- Upright rib inside a small drone's foam body. It ties two carbon spars to the battery tray, the bulkhead and the belly.
- Datum: axis of the main spar, 10 mm across. The rear spar, 6 mm across, runs parallel 60 mm behind. Both pass square through the rib.
- Tray: its upper face is 20.5 mm below the spars' plane, 1.5 mm thick, starting 10.5 mm ahead of the datum. Its slot, 20.3 x 3.3 mm, is centred 34 mm ahead.
- Bulkhead: rear face 59 mm ahead.
- Belly foam: 25.5 mm below the spars' plane, behind the tray.
- Foam roof: 11.5 mm above that plane at the main spar.
- Room across: about 5.5 mm, between a circuit board and the foam wall.
- Motor supply leads cross between the spars with their 10.2 x 5.2 mm plugs on.
- Load: 8.9 N m of twist about the spars' direction, from a hard landing.
- 6,000 a year.

Everything this rib joins lies in one flat plane, so it is a plate: 3 mm plywood, laser cut, with no tool to pay for. Plywood also bonds well to carbon, foam and the wooden tray.

The twist becomes a pair of forces, 8.9 N m over 60 mm, or 148 N at each spar. Under the 6 mm tube that is 148 / (6 x 3) = 8 MPa, which birch plywood bears. The holes are 0.2 mm over the tubes, for glue.

The lower edge steps. Behind the tray it reaches down to 25.4 mm and is glued to the belly. Ahead of that it rises to the tray's face, and a tab 20 mm long drops into the slot. The front edge ends square against the bulkhead.

Between the spars a 12 x 30 mm window passes the supply plugs. A second window ahead of the main spar saves weight. About 5 mm of wood or more stays round every hole.

The model, in build123d:

```python
"""Keel rib, flat. y runs down from the spars' plane and z forward, drawn as the sketch's x and y. The main spar's axis is at y = 0, z = 216."""

from build123d import *

GLUE = 0.1
SPAR_Z = 216
SPAR_D = 10
REAR_Z = 156
REAR_D = 6
BATTERY_BAY = ([(50, 225.5), (50, 300), (46, 367), (33, 414.5)], 22)
AVIONICS_BAY = ([(40, 138), (43.3, 146), (43.3, 229)], 25.5)  # its sides are bonded to the keel ribs
BATTERY_FROM = 278
PLY = 1.5
TRAY_Y = BATTERY_BAY[1] - PLY
BULKHEAD_T = 3
KEEL_T = 3
KEEL_TAB = 20
KEEL_TAB_Z = 250
KEEL = [(-9, 148), (-11, 205), (-11, 228), (3, BATTERY_FROM - BULKHEAD_T), (TRAY_Y, BATTERY_FROM - BULKHEAD_T), (TRAY_Y, 225), (AVIONICS_BAY[1] - GLUE, 225), (AVIONICS_BAY[1] - GLUE, 148)]
KEEL_WINDOWS = [(2.5, 185, 12, 30), (8, 244, 12, 24)]  # y, z, height, length


def outline(points, r, grow=0):
    with BuildSketch() as sketch:
        Polygon(*points, align=None)
        if grow:
            offset(amount=grow, kind=Kind.INTERSECTION)
        fillet(sketch.vertices(), r + grow)
    return sketch.sketch


def discs(points, d):
    with BuildSketch() as sketch:
        with Locations(*(tuple(p[:2]) for p in points)):
            Circle(d / 2)
    return sketch.sketch


def oval(x, z, width, height):
    with BuildSketch() as sketch:
        with Locations((x, z)):
            SlotOverall(max(width, height), min(width, height), rotation=90 * (height > width))
    return sketch.sketch


with BuildPart() as keel:
    with BuildSketch():
        add(outline(KEEL[::-1], 1))
        with Locations((TRAY_Y, KEEL_TAB_Z)):
            Rectangle(2 * PLY - 0.2, KEEL_TAB)
        for z, d in ((SPAR_Z, SPAR_D), (REAR_Z, REAR_D)):
            add(discs([(0, z)], d + 2 * GLUE), mode=Mode.SUBTRACT)
        for window in KEEL_WINDOWS:
            add(oval(*window), mode=Mode.SUBTRACT)
    extrude(amount=KEEL_T)

result = keel.part
```
